This foot carries a welding robot's first rotary joint; its harness rises through the middle. Datum: sole on the vertical axis, x forward, mm.
- Anchors: four M16, 300 square.
- Reducer: 174 spigot, face at z 112, nine M12 on a 148 circle (0, 120, 240°, each ±20°), 8 mm pin on it 36° clockwise of front. Its housing turns above z 122, 200 across, and above z 144, 250 across.
- Cable sleeve from below: 62 spigot, flange at z 88, four M5 on 80.
- End stop, foot 190 x 24, from +y: seat z 76, M12 at x -211, y ±84.
- Turntable: turns above z 166, 440 across, and wider above z 194; its stop dog turns above z 152, 199 to 219 from the axis.
- Connector plate 200 x 154 at x -320, centre z 93; battery lid 90 x 200 at z 175, centre x -275; floor plate 330 across.
- Harness 31 thick, from the rear; its bracket hangs at z 74.
- From below at z 88, x 0: M10 for the grease hose at y 56, M5 for an earth lug at y -56.
- Zeroing pin from the turntable: 8 mm, 208 from the axis, 105° anticlockwise of front, face at z 145.
- Tilting 2,450 N m, torque 2,200 N m; in an overrun the dog pushes the end stop's top sideways with 46 kN.
- 400 a year.

Tilting puts 2,450 / (2 x 0.3) = 4.1 kN on each anchor on the pulled side, which is little for M16. An overrun twists the foot with 46 x 0.21 = 9.7 kN m, or 9.7 / (4 x 0.212) = 11.4 kN across each anchor; M16 of class 8.8 shears at about 75 kN. Stiffness and shape decide more. Weight on the floor loads no drive, so I take cast iron, sand cast round two cores and milled from below, above and behind.

The foot is 360 square and 25 thick; spot faces leave 23 under the anchor washers. A round drum with 13 mm walls rises from it. The deck is 24 thick between the sleeve's face and the reducer's, and four ribs of 12 tie it to the drum. The worst of the nine M12 sees about 4 x 2,450 / (9 x 0.148) = 7.4 kN.

Behind the drum stands a box for the connectors. A tunnel 120 x 44 leads the harness from it under the end stop. The stop's slot is open toward +y, so the stop can slide out sideways. Outer walls have a little over 1° of draft.

The model, in FreeCAD:

```python
"""Base."""

import math

import FreeCAD as App
import Part
from FreeCAD import Vector

FRONT = Vector(1, 0, 0)
REAR = Vector(-1, 0, 0)
NEAR = Vector(0, -1, 0)
UP = Vector(0, 0, 1)
DOWN = Vector(0, 0, -1)
PITCH = {5: 0.8, 12: 1.75}  # ISO 261
CLEARANCE = {12: 13.5, 16: 18}  # ISO 273
DRAFT = 1.5
LEAD = 0.5  # lead-in chamfer of seats, spigots and shaft ends


def facing(normal, x=0, y=0, z=0):
    """The plane through a point that looks along one of the six directions."""
    x_dir = Vector(0, normal.x, 0) if normal.x else FRONT
    return App.Placement(Vector(x, y, z), App.Rotation(x_dir, normal.cross(x_dir), normal, "ZXY"))


def offset(plane, distance):
    """The plane moved along its normal."""
    return plane * App.Placement(Vector(0, 0, distance), App.Rotation())


def circle_of(diameter, count, start=0, group=(0,)):
    """Points on a pitch circle: count groups, each with a point at every angle of group."""
    angles = [math.radians(start + 360 * k / count + a) for k in range(count) for a in group]
    return [(diameter / 2 * math.cos(a), diameter / 2 * math.sin(a)) for a in angles]


def corners_of(width, height, u=0, v=0, radius=None):
    """The four corners of a rectangle about (u, v)."""
    rounding = (radius,) if radius else ()
    return [(u + i * width / 2, v + j * height / 2, *rounding) for i, j in ((-1, -1), (1, -1), (1, 1), (-1, 1))]


class Holes:
    """Equal holes that go into the metal behind a plane."""

    def __init__(self, plane, points, d, depth, kind="drilled"):
        self.plane = plane
        self.points = points
        self.d = d
        self.depth = depth
        self.kind = kind  # or "reamed", "tapped", "tapped through", "spot-faced"

    @property
    def places(self):
        return [self.plane * App.Placement(Vector(u, v, 0), App.Rotation()) for u, v in self.points]

    @property
    def drill_depth(self):
        return self.depth + (3 * PITCH[self.d] if self.kind == "tapped" else 1 if self.kind == "reamed" else 0)

    def spot_faces(self, d, rise=4):
        return Holes(offset(self.plane, rise), self.points, d, rise, "spot-faced")


def tapped(plane, points, d, length, grip):
    """Tapped holes for ISO 4762 screws through a joint face. The heads stand grip above it."""
    return Holes(plane, points, d, math.ceil(length - grip + 2 * PITCH[d]), "tapped")


# A stepped bore is (plane, steps). A step is (diameter, depth), and a seat has its lead-in as a third size.

BASE_PARTING, FOOT, FOOT_TOP, FOOT_CORNER = 12, 360, 25, 24
FOOT_PAD = corners_of(40, 156, 176, radius=6)  # a flat on the front and on each side of the foot
DRUM_RADIUS, DRUM_TOP, NECK_RADIUS, NECK_TOP = 195, 148, 188, 163
BOX_REAR, BOX_FRONT, BOX_WIDTH, BOX_STEP, BOX_TOP = -320, -226, 220, 138, 178
J1_FACE, J1_OUTPUT_DIAMETER, J1_GRIP = 112, 174, 24
RECESS = 4  # depth of the pilot on a reducer's output
DOWEL = 8
GROOVE_DEPTH = 1.6
GROOVE_WIDTH = 2.7
ANCHOR_HOLES = Holes(facing(UP, z=FOOT_TOP - 2), corners_of(300, 300), CLEARANCE[16], FOOT_TOP - 2)
ANCHOR_SEATS = ANCHOR_HOLES.spot_faces(32, 8)
BASE_WALL, DECK_UNDER, DECK_TOP, SILL_RADIUS, SILL_TOP = 13, 88, 105, 148, 22
TUNNEL_WIDTH, TUNNEL_HEIGHT = 120, 44  # the harness passes under the J1 stop
J1_OUTPUT = Holes(facing(DOWN, z=J1_FACE - J1_GRIP), circle_of(148, 3, group=(-20, 0, 20)), CLEARANCE[12], J1_GRIP)
J1_DOWEL = Holes(facing(DOWN, z=J1_FACE - J1_GRIP), circle_of(148, 1, 36), DOWEL, J1_GRIP, "reamed")
J1_PILOT = (facing(UP, z=J1_FACE + RECESS), [(J1_OUTPUT_DIAMETER, RECESS, LEAD), (123, RECESS + 2), (62, RECESS + J1_GRIP)])
J1_INLET = Holes(facing(DOWN, 0, 56, DECK_UNDER), [(0, 0)], 10, J1_GRIP - 2, "tapped through")  # grease enters under the reducer
SLEEVE_RING = 62
SLEEVE_GROOVE = (facing(DOWN, z=DECK_UNDER), [(SLEEVE_RING + 2 * GROOVE_WIDTH, GROOVE_DEPTH)])
BASE_EARTH = tapped(facing(DOWN, 0, -56, DECK_UNDER), [(0, 0)], 5, 8, 1)
DECK_SEAT = (facing(DOWN, z=DECK_UNDER - 4), [(184, 4)])
SLEEVE_SCREWS = tapped(facing(DOWN, z=DECK_UNDER), circle_of(80, 4, 45), 5, 16, 6)
FLOOR_RECESS = (facing(DOWN), [(332, 8)])
FLOOR_SCREWS = Holes(facing(DOWN, z=8), circle_of(314, 6), 5, SILL_TOP - 8, "tapped through")
REAR_PLANE = facing(REAR, BOX_REAR, 0, 93)
REAR_WINDOW = corners_of(168, 116, radius=10)
REAR_SCREWS = tapped(REAR_PLANE, [*corners_of(186, 136), (-93, 0), (93, 0)], 5, 12, 5)
LID_PLANE = facing(UP, -275, 0, BOX_TOP - 3)
LID_WINDOW = corners_of(58, 164, radius=10)
LID_SCREWS = tapped(LID_PLANE, corners_of(72, 184), 5, 10, 3)
STOP_SEAT = facing(UP, -211, 0, 76)
STOP_TOP = 86
STOP_SCREWS = tapped(STOP_SEAT, [(0, -84), (0, 84)], 12, 35, 16)
STOP_SLOT, STOP_POCKET, STOP_POCKET_DEPTH = corners_of(29, 240, 0, 17.5, 8), corners_of(27, 238, 0, 17.5, 10.5), 3  # cast, and milled in its floor
BRACKET_SHEET = 2
BRACKET_HOLES = [(-15, -20), (-15, 20)]
BRACKET_PAD = corners_of(34, 62, -11, radius=8)
BASE_BRACKET = tapped(facing(DOWN, -100, 0, 74), BRACKET_HOLES, 5, 12, BRACKET_SHEET)
J1_ZERO_ANGLE = 105
J1_ZERO = circle_of(416, 1, J1_ZERO_ANGLE)
BASE_ZERO = Holes(facing(UP, z=DRUM_TOP - 3), J1_ZERO, 8, 14, "reamed")


def outline(corners, z=0):
    """A wire parallel to the xy plane from corners (u, v) or (u, v, radius)."""
    points = [Vector(corner[0], corner[1], z) for corner in corners]
    turns = []
    for k, (u, v, *radius) in enumerate(corners):
        corner = points[k]
        if radius:
            r = radius[0]
            back = (points[k - 1] - corner).normalize()
            ahead = (points[(k + 1) % len(points)] - corner).normalize()
            half = back.getAngle(ahead) / 2
            reach = r / math.tan(half)
            middle = corner + (back + ahead).normalize() * (r / math.sin(half) - r)
            turns.append([corner + back * reach, middle, corner + ahead * reach])
        else:
            turns.append([corner])
    edges = []
    for before, turn in zip(turns[-1:] + turns[:-1], turns):
        edges.append(Part.LineSegment(before[-1], turn[0]).toShape())
        if len(turn) == 3:
            edges.append(Part.Arc(*turn).toShape())
    return Part.Wire(edges)


def inset(corners, distance):
    """The corners of a rectangle whose sides have moved inward."""
    u0 = sum(corner[0] for corner in corners) / 4
    v0 = sum(corner[1] for corner in corners) / 4
    return [(u - math.copysign(distance, u - u0), v - math.copysign(distance, v - v0), *[r - distance for r in radius])
            for u, v, *radius in corners]


def prism(plane, corners, height):
    """A straight block on a plane."""
    return Part.Face(outline(corners)).extrude(Vector(0, 0, height)).transformed(plane.toMatrix())


def drafted(plane, corners, ahead, behind=0, edge=0):
    """A rectangular block that tapers away from a parting plane, ahead of it and behind it, with rounded outer edges."""
    halves = []
    for height in (ahead, -behind):
        if height:
            end = inset(corners, abs(height) * math.tan(math.radians(DRAFT)))
            half = Part.makeLoft([outline(corners), outline(end, height)], True, True)
            if edge and height > edge:
                half = half.makeFillet(edge, [e for e in half.Edges if abs(e.CenterOfMass.z - height) < 1e-4])
            halves.append(half)
    block = halves[0] if len(halves) == 1 else halves[0].fuse(halves[1])
    return block.transformed(plane.toMatrix())


def spun(corners, plane=App.Placement()):
    """A solid of revolution about the plane's normal, from corners (radius, height) or (radius, height, rounding)."""
    profile = Part.Face(outline(corners)).rotated(Vector(), FRONT, 90)
    return profile.revolve(Vector(), UP, 360).transformed(plane.toMatrix())


def drill(part, *patterns):
    """Cuts patterns of holes in a part. A thread is plain, with its tap drill running on."""
    for holes in patterns:
        radius = holes.d / 2
        wall = [(0, 0), (radius, 0), (radius, -holes.depth)]
        if holes.drill_depth > holes.depth:
            core = radius - (PITCH[holes.d] if holes.kind == "tapped" else 0.2) / 2
            wall += [(core, -holes.depth), (core, -holes.drill_depth), (0, -holes.drill_depth - core * math.tan(math.radians(20)))]
        else:
            wall.append((0, -holes.depth))
        tool = spun(wall)
        part = part.cut([tool.transformed(place.toMatrix()) for place in holes.places])
    return part


def bore(part, *bores):
    """Cuts stepped bores in a part."""
    for plane, steps in bores:
        wall, top = [(0, 0)], 0
        for d, depth, *lead in steps:
            wall += [(d / 2 + lead[0], -top), (d / 2, -top - lead[0])] if lead else [(d / 2, -top)]
            wall.append((d / 2, -depth))
            top = depth
        part = part.cut(spun([*wall, (0, -top)], plane))
    return part


def face_off(part, plane, corners, height=20):
    """Cuts away what stands above a machined face."""
    return part.cut(prism(plane, corners, height))


def base_skin():
    parting = facing(UP, z=BASE_PARTING)
    box_middle, box_length = (BOX_REAR + BOX_FRONT) / 2, BOX_FRONT - BOX_REAR
    skin = spun([(0, 0), (DRUM_RADIUS - 0.3, 0), (DRUM_RADIUS, BASE_PARTING), (DRUM_RADIUS - 3, DRUM_TOP, 2),
                 (NECK_RADIUS, DRUM_TOP), (NECK_RADIUS - 0.5, NECK_TOP), (0, NECK_TOP)])
    pieces = [drafted(parting, corners_of(FOOT, FOOT, radius=FOOT_CORNER), FOOT_TOP - BASE_PARTING, edge=3),
              drafted(parting, corners_of(FOOT, FOOT, radius=FOOT_CORNER), 0, BASE_PARTING)]
    pad = drafted(parting, FOOT_PAD, FOOT_TOP - 1 - BASE_PARTING, BASE_PARTING)
    pieces += [pad.rotated(Vector(), UP, angle) for angle in (-90, 0, 90)]
    cove = spun([(DRUM_RADIUS - 2, FOOT_TOP - 1), (DRUM_RADIUS + 12, FOOT_TOP - 1), (DRUM_RADIUS + 0.5, FOOT_TOP + 0.5, 5), (DRUM_RADIUS - 2, FOOT_TOP + 14)])
    pieces.append(cove.common(drafted(parting, corners_of(FOOT - 6, FOOT - 6), DRUM_TOP)))
    pieces.append(drafted(parting, corners_of(180, BOX_WIDTH + 4, BOX_REAR + 85, radius=8), BOX_STEP - BASE_PARTING, 3, edge=4))
    pieces.append(drafted(parting, corners_of(box_length + 9, BOX_WIDTH - 4, box_middle - 1.5, radius=8), BOX_TOP - BASE_PARTING))
    rib = drafted(parting, corners_of(44, 30, 200, radius=9), DRUM_TOP - 1 - BASE_PARTING, 3)  # the rib for J1's zero
    pieces.append(rib.rotated(Vector(), UP, J1_ZERO_ANGLE))
    for piece in pieces:
        skin = skin.fuse(piece).removeSplitter()
    pilot_top = J1_FACE + RECESS
    return skin.cut(spun([(0, pilot_top), (98, pilot_top), (100, DECK_TOP, 5), (NECK_RADIUS - 11, DECK_TOP, 8),
                          (NECK_RADIUS - 9, NECK_TOP + 1), (0, NECK_TOP + 1)]))


def bosses(holes, d, depth):
    """Metal round tapped holes, here those of the end stop."""
    return [spun([(0, 3), (d / 2, 3), (d / 2, -depth, d / 2 - 1), (0, -depth)], place) for place in holes.places]


def base_room():
    inner = DRUM_RADIUS - BASE_WALL
    room = prism(facing(UP, z=SILL_TOP), corners_of(140, 192, BOX_REAR + 88, radius=8), TUNNEL_HEIGHT)
    for solid in [Part.makeCylinder(DRUM_RADIUS, DRUM_TOP), *bosses(STOP_SCREWS, 28, 38)]:
        room = room.cut(solid)
    for piece in (
        prism(facing(UP, z=SILL_TOP), corners_of(66, 188, BOX_REAR + 51, radius=8), BOX_TOP - 20 - SILL_TOP),
        spun([(0, 0), (SILL_RADIUS, 0), (SILL_RADIUS, SILL_TOP), (inner, SILL_TOP, 6), (inner - 1, DECK_UNDER + 1, 8),
              (92, DECK_UNDER + 1), (89, DECK_UNDER - 3), (27, DECK_UNDER - 3), (27, 120), (0, 120)]),
        prism(facing(REAR, -150, 0, SILL_TOP + TUNNEL_HEIGHT / 2), corners_of(TUNNEL_WIDTH, TUNNEL_HEIGHT, radius=12), 70),
        prism(offset(REAR_PLANE, 10), REAR_WINDOW, -40),
        prism(offset(LID_PLANE, 4), LID_WINDOW, -30),
    ):
        room = room.fuse(piece).removeSplitter()
    room = room.cut(prism(offset(BASE_BRACKET.plane, 3), BRACKET_PAD, -25))
    rib = prism(offset(facing(NEAR), -6), [(94, DECK_TOP), (94, DECK_UNDER - 2), (inner + 2, 40), (inner + 2, DECK_TOP)], 12)
    for angle in (45, 135, 225, 315):
        room = room.cut(rib.rotated(Vector(), UP, angle))
    return room


def stop_slot():
    return prism(offset(STOP_SEAT, STOP_POCKET_DEPTH), STOP_SLOT, STOP_TOP)


base = base_skin().cut(base_room()).cut(stop_slot())
base = face_off(base, REAR_PLANE, corners_of(240, 200))
base = face_off(base, LID_PLANE, corners_of(120, 240))
base = bore(base, J1_PILOT, DECK_SEAT, SLEEVE_GROOVE, FLOOR_RECESS)
base = face_off(base, BASE_BRACKET.plane, BRACKET_PAD, 4)
base = face_off(base, STOP_SEAT, STOP_POCKET, STOP_POCKET_DEPTH)
base = drill(base, ANCHOR_HOLES, ANCHOR_SEATS, J1_OUTPUT, J1_DOWEL, STOP_SCREWS, J1_INLET, BASE_EARTH, BASE_ZERO, BASE_ZERO.spot_faces(14))
base = drill(base, SLEEVE_SCREWS, FLOOR_SCREWS, REAR_SCREWS, LID_SCREWS, BASE_BRACKET)

result = base.removeSplitter()
Part.show(result)
```
